One shaft carries two wheels of a wall-climbing robot, one at each end, and takes its drive in the middle from a reducer with a hollow output of 35 mm bore, 76 mm long, with a 10 mm keyway. From the shaft's middle, on each side, a ball bearing 30 × 55 × 13 mm sits from 41 to 54 mm, a lip seal for a 30 mm shaft from 57 to 64 mm, and a wheel hub with a 25 mm bore from 70 to 114 mm, the wheel's middle being at 95 mm. Magnets load each wheel with 2 kN, the robot's weight adds 0.3 kN sideways at a radius of 135 mm, and either wheel may have to pass the full 300 N m when the other has no grip, in wet grinding dust, for 60 shafts a year.

The neighbours set a shaft that steps down outward: 35, 30 and 25 mm. The steps at 41 and 70 mm become the shoulders for bearings and hubs.

The weakest place is the start of a wheel's keyways. There 2 kN × 21.5 mm + 0.3 kN × 135 mm = 84 N m bends it. Square to that, the wheel's push along the wall, 300 N m / 135 mm = 2.22 kN, adds 2.22 kN × 21.5 mm = 48 N m. Together they are 97 N m, or about 94 MPa, and 300 N m twists the shaft at about 121 MPa. The combined 230 MPa suits pre-hardened 42CrMo4.

Each wheel gets two 8 mm keys, opposite each other. One alone would press on its hub with 24 kN / (28 × 3 mm²) = 286 MPa; two halve that. The reducer's key is 10 mm wide and 70 mm long.

The shaft ends at 113 mm, 1 mm inside the hub, so that a cap on the M8 thread in its end clamps the hub against the shoulder. It is turned from bar and the keyways are milled. Bearing and seal seats are ground, for the fit and for the lip, and the shaft is blackened. But pre-hardened steel has only about 30 HRC, and a lip with grinding dust under it would wear a groove there; such a seat needs about 55 HRC. So before it is ground, the shaft is induction-hardened to that, about 1 mm deep, from 56 to 65 mm on each side. This covers the whole seal, and ends short of the step at 70 mm and the keyways behind it.

The part in CadQuery (millimetres):

```python
"""Axle."""

import cadquery as cq

PITCH = {2: 0.4, 2.5: 0.45, 3: 0.5, 4: 0.7, 5: 0.8, 6: 1, 8: 1.25, 10: 1.5, 12: 1.75}  # ISO 261 coarse
SLIP = 0.04
INNER_FIT = 0.01
CLOSE = 0.02  # play of the wheel hubs on the shaft, on the diameter
# The seal seats, from 56 to 65 on each side, are induction-hardened to 55 HRC before they are ground
AXLE = ((35, 41), (30, 70), (25, 113))  # diameter, up to
AXLE_KEY, WHEEL_KEY = (10, 8, 70, 5), (8, 7, 36, 4)  # DIN 6885 A: width, height, length, depth in the shaft
AXLE_M = 8


def journal(diameter, end, chamfer):
    """A round piece from -end to end, chamfered at both ends."""
    return cq.Workplane("XY").cylinder(2 * end, diameter / 2).faces("<Z or >Z").edges().chamfer(chamfer)


def tap(body, face, m, depth):
    body = body.faces(face).workplane(origin=(0, 0, 0)).hole(m, depth)
    return body.faces(face).workplane(origin=(0, 0, 0)).hole(m - PITCH[m], depth + 2 * PITCH[m])


SIDES = (1, -1)


def key_places():
    """Along the axle, which is z: the reducer's key and each wheel's two, which lie opposite; each on its keyway's floor."""
    middle = (AXLE[1][1] + AXLE[2][1]) / 2
    keys = [(AXLE_KEY, AXLE[0][0], 0, 1), *((WHEEL_KEY, AXLE[2][0], end * middle, out) for end in SIDES for out in SIDES)]
    return [(key, cq.Plane((out * (d / 2 - key[3]), 0, z), (0, 0, 1), (out, 0, 0))) for key, d, z, out in keys]


(hub, hub_end), (ball, ball_end), (wheel, end) = AXLE
axle = (
    journal(hub - SLIP, hub_end, 0.6)
    .union(journal(ball + INNER_FIT, ball_end, 1))
    .union(journal(wheel - CLOSE, end, 1))
)
for (width, height, length, _), floor in key_places():
    axle = axle.cut(cq.Workplane(floor).slot2D(length, width).extrude(height))
for face in (">Z", "<Z"):
    axle = tap(axle, face, AXLE_M, 20)

result = axle
```
